Two sides, 6,000 a year, join the front and back of a bedside table's drawer, which are 18 and 15 mm thick with inner faces 323 mm apart, and pass on a pull of up to 100 N each without showing at the front. Each side slides on a waxed oak ledge, with a kicker 151 mm above it and 1.5 mm of play wanted, and when someone leans on the open drawer its lower edge bears up to 200 N at one point. The 6 mm drawer bottom lies 9 mm above the ledge, and the room's humidity goes from 35% to 65%.

Height is critical: 149.5 mm leaves the 1.5 mm of play, and solid pine could swell 1.7 mm and jam. Plywood, 12 mm thick, avoids that and gives a running edge 10 mm wide between its 1 mm roundings.

Six dovetail tails at each end, 10 mm long, make the side 343 mm overall. They are 13.8 mm wide at the tip and 11 mm at the root, so the pull wedges them in their sockets. Sockets cut with a router have round ends, so the tails' inner sides are round to match. They stop inside the front's thickness and stay hidden.

The groove for the bottom is 5 mm deep, which leaves 7 mm of wall. It runs straight through the lowest tail, where the socket covers it, so it needs no stopped cut. The side is crosscut from strip, stood on end to rout the tails, grooved and waxed.

CAD program (OpenSCAD, mm):

```openscad
// Drawer side.

$fn = 96;

HEIGHT = 564;
BASE_D = 412;
LEG = 55;
PANEL_H = 208;
SETBACK = 1;
RAIL_H = 28;
TOP_T = 36;
GAP = 1.5;
PROUD = 1;  // runners and wear strips carry the drawer so far above the painted rail
FRONT_T = 18;
SIDE_T = 12;
BACK_T = 15;
BOTTOM_T = 6;
GROOVE_DEPTH = 5;
WALL_EASE = 1;
// half-blind dovetails
TAILS = 6;
TAIL_PITCH = 25;
TAIL_L = 10;
TAIL_ANGLE = 8;
SOCKET_W = 14;
PLAY = 0.5;  // for the drawer bottom in its grooves
SIDE_SPAN = BASE_D - 2 * LEG;
TOP_Z = HEIGHT - TOP_T;
PANEL_Z = TOP_Z - PANEL_H;
UPPER_RAIL_Z = TOP_Z - RAIL_H;
RAIL_W = LEG - SETBACK;
LEDGE_H = RAIL_H + PROUD;
DRAWER_Z = PANEL_Z + LEDGE_H;
DRAWER_H = UPPER_RAIL_Z - GAP - DRAWER_Z;
DRAWER_INSIDE = SIDE_SPAN + RAIL_W - FRONT_T - BACK_T;
TAIL_Y = SIDE_T - SOCKET_W / 2;
TAIL_Z = [for (i = [0 : TAILS - 1]) DRAWER_H / 2 + (i - (TAILS - 1) / 2) * TAIL_PITCH];
TAIL_W = TAIL_PITCH - SOCKET_W + 2 * TAIL_L * tan(TAIL_ANGLE);
GROOVE_W = BOTTOM_T + PLAY;
EPS = 0.01;

module bottom_groove(length, thickness) {
    translate([0, thickness, TAIL_Z[0]])
        cube([length + 2 * EPS, 2 * GROOVE_DEPTH, GROOVE_W], center = true);
}

module board() {
    rotate([90, 0, 90])
        linear_extrude(DRAWER_INSIDE, center = true)
            offset(r = WALL_EASE)
                offset(delta = -WALL_EASE)
                    square([SIDE_T, DRAWER_H]);
}

// widest at its free end, sunk into the board by EPS
module tail() {
    length = TAIL_L + EPS;
    hull()
        for (y = [-TAIL_Y, TAIL_Y])
            translate([0, y, 0])
                rotate([0, 90, 0])
                    cylinder(h = length, r1 = TAIL_W / 2, r2 = TAIL_W / 2 - length * tan(TAIL_ANGLE));
}

module tails() {
    intersection() {
        for (side = [0, 1])
            mirror([side, 0, 0])
                for (z = TAIL_Z)
                    translate([-(DRAWER_INSIDE / 2 + TAIL_L), 0, z])
                        tail();
        translate([-(DRAWER_INSIDE / 2 + TAIL_L + EPS), 0, 0])
            cube([DRAWER_INSIDE + 2 * (TAIL_L + EPS), SIDE_T, DRAWER_H]);
    }
}

difference() {
    union() {
        board();
        tails();
    }
    bottom_groove(DRAWER_INSIDE + 2 * TAIL_L, SIDE_T);
}
```
